A robotic thumb needs a fixed root that carries its first joint at an odd angle to the palm. Datum: on the upright back wall of the palm's thumb pocket, midway across and 9.7 mm above the wall's lower edge. The wall is 25 mm high.

- Pocket: 25.7 mm wide. Its wall has a keyway 8.4 mm wide, 10.4 mm high and 6.2 mm deep, centred 3 mm below the datum.
- Joint axis: parallel to the wall and level, 32.5 mm out along a line that rises 17°.
- The next segment is a fork of 10 mm radius, 25.5 mm wide outside and 20.7 mm inside. It folds down by 90°. Its two 6 mm pivots come in from the sides.
- A 1.6 mm closing cord runs from 4.5 mm below the joint axis through the keyway into the palm, with up to 4.2 N.
- A 0.6 mm elastic is tied to the back.
- In a hard bump the index finger may press on the joint with up to 30 N.
- It never moves in the palm. 10 a year.

Made apart from the palm, the root can be printed lying on its own back, with its layers along it, whatever its angle in the hand. PLA on a filament printer suits ten pieces a year.

It is a bar 25.5 mm wide and 18.4 mm thick. Its inner end is cut 17° off square, so it seats flat on the upright wall while the thumb rises. An 8 × 10 mm key stands out 6 mm from that face and lies level. It fixes height and angle while the glue sets, and the pocket's sides take the push from the index finger.

The cord's 2.8 mm bore runs straight through bar and key.

At the joint the bar narrows to 19.9 mm, 0.4 mm clear of each fork cheek. Two 2.4 mm cheeks take the pivots in 6.4 mm bores, and the pocket between them leaves the cord free. The elastic ties into a 2 mm hole in the back.

The part in CadQuery (millimetres):

```python
"""Thumb lug, drawn level along -y with its back up. The origin is the datum; in the palm the lug is turned 17 degrees about x, so that it rises."""

import cadquery as cq

POSE = {"Index": (-12, 70, 71), "Middle": (-10, 76, 84), "Ring": (-13, 71, 71), "Little": (-11, 69, 61), "Thumb": (-17, 77, 63)}
CHEEK, GAP, EDGE = 2.4, 0.4, 1.2
TONGUE_LIP = 5
SHOULDER_LIP = 6.5
LIP_THICK = 3.6
PIVOT_BORE_D = 6.4
CORD_WAY_D = 2.8
CORD_DROP = 4.5
ELASTIC_WAY_D = 1.6
ELASTIC_SINK = 2
TIE_HOLE_D, TIE_INSET = 2, 4  # in the back of each segment, from its lips
THUMB_WIDTH = 25.5
THUMB_FORK_R = 10
THUMB_TONGUE_R = 9.2
LUG_LENGTH = 32.5
LUG_KEY, LUG_KEY_DROP = (8, 6, 10), 3  # wide, deep, high


def bar(length, radius, width):
    """A blank with round ends and eased edges."""
    return (
        cq.Workplane("YZ")
        .center(-length / 2, 0)
        .slot2D(length + 2 * radius, 2 * radius)
        .extrude(width / 2, both=True)
        .faces("|X")
        .edges()
        .fillet(EDGE)
    )


def swing_room(y, way, radius, lip):
    """Side view of the room in which a round end at y folds through a right angle; the segment lies on toward way."""
    far = 2 * radius
    return (
        cq.Sketch()
        .push([(y, 0)])
        .circle(radius)
        .push([(y + way * (lip - far) / 2, 0)])
        .rect(far + lip, 2 * far)
        .push([(y + way * radius / 2, -far / 2)])
        .rect(radius, far)
        .clean()
    )


def tongue_room(y, way, radius, fork_radius, width):
    """What is cut from a round end to leave two inner cheeks: the shoulders, the cord's pocket and the pivots' bores."""
    outer = width / 2 - CHEEK - GAP
    lip, wall = TONGUE_LIP * way, (radius + 1) * way
    corners = [(-wall, -radius - 1), (wall, -radius - 1), (wall, radius - LIP_THICK), (lip, radius - LIP_THICK), (lip, radius + 1), (-wall, radius + 1)]
    room = cq.Workplane("YZ", origin=(0, y, 0)).polyline(corners).close().extrude(outer - CHEEK, both=True)
    for side in (-1, 1):
        shoulder = (
            cq.Workplane("YZ", origin=(side * outer, 0, 0))
            .placeSketch(swing_room(y, way, fork_radius + GAP, SHOULDER_LIP))
            .extrude(side * 2 * CHEEK)
        )
        room = room.union(shoulder)
    bore = cq.Workplane("YZ", origin=(0, y, 0)).circle(PIVOT_BORE_D / 2).extrude(width / 2, both=True)
    return room.union(bore)


def cord_ways(start, end, radius, ties, drop=CORD_DROP):
    """The tendon's bore under the axes, from y = start to end; over them tie holes and a bore, at whose mouths the elastics are knotted."""
    ways = (
        cq.Workplane("XZ", origin=(0, start, 0))
        .moveTo(0, -drop)
        .circle(CORD_WAY_D / 2)
        .moveTo(0, radius - ELASTIC_SINK)
        .circle(ELASTIC_WAY_D / 2)
        .extrude(start - end)
    )
    tie_holes = (
        cq.Workplane("XY", origin=(0, 0, radius - ELASTIC_SINK - 1))
        .pushPoints([(0, y) for y in ties])
        .circle(TIE_HOLE_D / 2)
        .extrude(2 * ELASTIC_SINK)
    )
    return ways.union(tie_holes)


LUG_TILT = POSE["Thumb"][0]

beyond_seat = (
    cq.Workplane("XY")
    .box(2 * THUMB_WIDTH, LUG_LENGTH, 2 * LUG_LENGTH, centered=(True, False, True))
    .rotate((0, 0, 0), (1, 0, 0), -LUG_TILT)
)
key = (
    cq.Workplane("XY")
    .box(LUG_KEY[0], 2 * LUG_KEY[1], LUG_KEY[2])
    .translate((0, 0, -LUG_KEY_DROP))
    .rotate((0, 0, 0), (1, 0, 0), -LUG_TILT)
)

result = (
    bar(LUG_LENGTH, THUMB_TONGUE_R, THUMB_WIDTH)
    .cut(beyond_seat)  # seats on the pocket's wall
    .union(key)
    .cut(tongue_room(-LUG_LENGTH, 1, THUMB_TONGUE_R, THUMB_FORK_R, THUMB_WIDTH))
    .cut(cord_ways(2 * LUG_KEY[1], -LUG_LENGTH, THUMB_TONGUE_R, [TONGUE_LIP + TIE_INSET - LUG_LENGTH]))
)
```
